- Exchangeable modules are bolted on a robot's deck at four points. This part is one such point, and passes the load into the steel frame.
- Datum: the deck's top face, z = 0, on the bolt's axis.
- It takes an M8 bolt from above, and a 10 mm hollow dowel that reaches 6 mm down.
- The deck is 3 mm thick and lifts off over the part, through a 20 mm hole. A foam gasket under it needs a flat ring to seal on at z = -4.
- Two frame tubes meet at a right angle beside it. Their faces are 15 mm from the axis and reach from z = -7 to -37.
- The four points must keep a 420 x 560 mm pattern.
- Loads: 1.25 kN down, 500 N sideways, 450 N up.
- Water lies on the deck.
- Quantity: 600 a year.

The corner between the tubes suggests a round plug of 30 mm diameter, which touches both faces and can be welded to each. It is turned from S235, 30 mm long, with its top level with the deck.

At z = -4 it steps in to a 16 mm neck. The step is the gasket's sealing face, and the neck leaves 2 mm all round in the deck's hole, so the deck lifts off freely. Round the dowel the neck still has a 3 mm wall. Sideways, 500 N on 10 x 6 mm of dowel is only 8 MPa.

The M8 thread is blind, so water can't run through into the body. Below the dowel's bore about 13 mm of thread remains, over one and a half diameters.

Welding would pull finished holes out of pattern. The plug goes in solid, and all four are drilled, tapped and reamed afterwards through one jig plate.

The part in build123d (millimetres):

```python
"""Module seat. A blind M8 for a module's bolt, under an H7 bore for its hollow dowel; all four are cut through one jig, after welding.
Drawn upward from the plug's foot: the deck's top face, the brief's z = 0, is at z = 30 here."""

from build123d import *

CUT = Mode.SUBTRACT
HANGING = (Align.CENTER, Align.CENTER, Align.MAX)
PITCH = {3: 0.5, 4: 0.7, 5: 0.8, 6: 1, 8: 1.25, 10: 1.5, 12: 1.75}  # ISO 261, coarse
DECK_Z = 505
WALL = 3
DECK_T = 3
GASKET_GAP = 1
LEDGE_Z = DECK_Z - DECK_T - GASKET_GAP
TUBE = 30
HALF_TUBE = TUBE / 2
TOP_Z = LEDGE_Z - WALL - HALF_TUBE
SEAT_TOP, SEAT_THREAD, DOWEL_D, DOWEL_DEPTH = DECK_Z - TOP_Z + 8, 20, 10, 6


def shape(*corners):
    """A closed outline through corners (u, v), or (u, v, radius) where it is rounded."""
    with BuildSketch() as sketch:
        with BuildLine():
            Polyline([c[:2] for c in corners], close=True)
        make_face()
        for u, v, radius in (c for c in corners if len(c) == 3):
            fillet(sketch.vertices().sort_by_distance((u, v, 0))[0], radius)
    return sketch.sketch


def turned(*profile, mode=Mode.ADD):
    """Revolves corners (diameter, z) about z."""
    revolve(Plane.XZ * shape(*((d / 2, *rest) for d, *rest in profile)), Axis.Z, mode=mode)


def tapped(d, depth, spots):
    """Blind tapped holes that go down z from each place."""
    with Locations(*spots):
        Cylinder(d / 2, depth, align=HANGING, mode=CUT)
        Cylinder((d - PITCH[d]) / 2, depth + 3 * PITCH[d], align=HANGING, mode=CUT)


def module_seat_blank():
    """As it is welded in; the deck's gasket seals on its shoulder."""
    ledge = LEDGE_Z - DECK_Z + SEAT_TOP
    with BuildPart() as part:
        turned((0, 0), (TUBE - 1, 0), (TUBE, 0.5), (TUBE, 15.5), (TUBE - 2, 16.5), (TUBE - 2, ledge), (16, ledge), (16, SEAT_TOP - 0.5), (15, SEAT_TOP), (0, SEAT_TOP))
    return part.part


floor = SEAT_TOP - DOWEL_DEPTH
with BuildPart() as part:
    add(module_seat_blank())
    tapped(8, SEAT_THREAD, [(0, 0, SEAT_TOP)])
    turned((0, floor - 0.3 * DOWEL_D), (DOWEL_D, floor), (DOWEL_D, SEAT_TOP), (0, SEAT_TOP), mode=CUT)

result = part.part
```
